Behind the removable lower front skin of a wafer dryer, a fitter sets water, nitrogen and air. One panel holds the regulators, switches and gauges for this.

- Datum: the cabinet's centreline and the row of regulators. Right is positive.
- Five regulators with M24 necks at -131, -25, 30, 145 and 190 mm; nuts 30 mm across flats.
- Two pressure switches at -78 and 85 mm in the same row. Their 30 x 30 mm bodies snap in, with catches made for a 2 mm panel.
- Two gauges with M24 necks and 40 mm dials at 2.5 and 105 mm, 45 mm below the row.
- The panel sits against the rear faces of two 304 tube posts, 30 mm wide and 420 mm apart. Side skins stand 480 mm apart.
- The units weigh 1.4 kg together. A finger presses with 20 N anywhere.
- Water may drip on it.
- 40 a year.

This is a flat sheet with many openings, so I laser-cut it from 2 mm 304 and weld it to the posts. The switches' catches set the thickness, and stainless steel stands the drips.

At 476 mm wide it laps each post by 28 mm and stays 2 mm clear of each side skin. It is 110 mm high, from 35 mm above the row to 75 mm below, which leaves 10 mm under the gauge dials.

Regulators and gauges get 24.5 mm holes for their M24 necks. The switches get 30.4 mm squares, 0.2 mm clear on each side.

The weakest section is near 100 mm, where a switch opening stands above a gauge hole and only 57 mm of sheet is left. A 20 N press there gives 20 x 310 x 110 / 420 = 1,620 N mm, about 43 MPa. That is well below the yield of 304, so the sheet needs no folded edges.

CAD program (CadQuery, mm):

```python
"""Service panel."""

import cadquery as cq

SERVICE_Z, SERVICE_PANEL, SERVICE_DROP, SERVICE_HOLE = 400, (476, 110, 2), 20, 24.5
CRADLE_X = 100
CRADLE_T = 6
DECK_T = 2
DECK_X = CRADLE_X + CRADLE_T + DECK_T
FILTER_D = 44
FILTER_X = -DECK_X - 1 - FILTER_D / 2
SERVICES = {"Water": 145, "Return": 190, "Gas": FILTER_X}  # x of these three regulators
SMALL_REGULATORS, PRESSURE_SWITCHES = (-25, 30), (-78, 85)  # nitrogen, air
GAUGES = (2.5, 105)
GAUGE_Z = SERVICE_Z - 45

panel = (
    cq.Workplane("XY")
    .center(0, -SERVICE_DROP)
    .rect(*SERVICE_PANEL[:2])
    .extrude(SERVICE_PANEL[2])
    .edges("|Z")
    .fillet(3)
    .faces(">Z")
    .workplane(origin=(0, 0, 0))
    .pushPoints(
        [(x, 0) for x in (*SERVICES.values(), *SMALL_REGULATORS)]
        + [(x, GAUGE_Z - SERVICE_Z) for x in GAUGES]
    )
    .hole(SERVICE_HOLE)
    .pushPoints([(x, 0) for x in PRESSURE_SWITCHES])
    .rect(30.4, 30.4)
    .cutThruAll()
)

result = panel
```
